In a machine that rolls a patient's forearm, a bent stainless plate under the arm has to be fixed to the end of the drive's shaft. Taking the plate's elbow-side face as datum, the plate is 5 mm thick with a 17.2 mm hole, the shaft is 12.97 mm in diameter and ends level with that face, and a 4 × 20 mm spring pin crosses it 13 mm in. The joint passes 8 N m of roll torque and carries, about 180 mm from the plate, 45 N of arm downward and up to 155 N of sideways push. Surfaces near the hand must be smooth, and 200 a year are needed.

A 5 mm plate alone is too short a seat for a shaft that carries 155 × 0.18 = 28 N m of bending. The hub gives the shaft 19 mm of bore and a place for the pin.

It is turned from 304 bar, which welds to the plate. A 17 mm neck, 5 mm long, fills the plate's hole, and a 20 mm collar behind it sits against the plate and sets it square before welding. The bore is 13 mm with a lead-in at both ends. The shaft has only 0.03 mm of play in it, and the weld can draw the neck's 2 mm wall in by more than that, so the bore is reamed to 13 mm again after welding.

The pin crosses the collar, 8 mm behind the plate, where the wall is 3.5 mm. The collar's 20 mm matches the length of the brief's pin, but the collar is round, so the rim of each end would stand 0.1 mm out near the hand, and about 0.4 mm with a pin that is 0.5 mm over length, as its tolerance allows. The pin's designer is therefore asked for a 4 × 18 mm pin, which fits the same hole. Driven in to the middle, it has both ends inside the collar, even at 18.5 mm. 8 N m puts 8 / 0.013 = 615 N on each side of the pin, so it bears on 2.5 mm of wall with 615 / (4 × 2.5) = 62 MPa, which 304 stands easily.

The part in OpenSCAD (millimetres):

```openscad
// Carrier hub.

$fn = 96;
eps = 0.01;

LEAD_IN = 0.5;
PIN_D = 4;  // ISO 8752 cross pins
SHAFT_D = 13;
ROLL_X = 442;
ROLL_PIN = -85;
HUB_X0 = 344;
HUB_L = 19;
HUB_D = 20;
HUB_NECK = 17;
CARRIER_T = 5;

// A round piece from its half section, as diameter and height.
module turned(points) {
    rotate_extrude()
        polygon([for (p = points) [p[0] / 2, p[1]]]);
}

// A bore with a lead-in at both ends.
module bore(d, z0, z1) {
    turned([
        [0, z0 - eps],
        [d + 2 * LEAD_IN, z0 - eps],
        [d + 2 * LEAD_IN, z0],
        [d, z0 + LEAD_IN],
        [d, z1 - LEAD_IN],
        [d + 2 * LEAD_IN, z1],
        [d + 2 * LEAD_IN, z1 + eps],
        [0, z1 + eps]
    ]);
}

HUB_OUTSIDE = [
    [HUB_NECK - 1, 0],
    [HUB_NECK, LEAD_IN],
    [HUB_NECK, CARRIER_T],
    [HUB_D, CARRIER_T],
    [HUB_D, HUB_L - LEAD_IN],
    [HUB_D - 1, HUB_L]
];
HUB_PIN = ROLL_X + ROLL_PIN - HUB_X0;

difference() {
    turned(concat([[0, 0]], HUB_OUTSIDE, [[0, HUB_L]]));
    bore(SHAFT_D, 0, HUB_L);  // reamed again after welding
    translate([0, 0, HUB_PIN])
        rotate([90, 0, 0])
            cylinder(d = PIN_D, h = HUB_D + 2 * eps, center = true);  // for a 4 x 18 pin, whose ends stay inside the collar
}
```
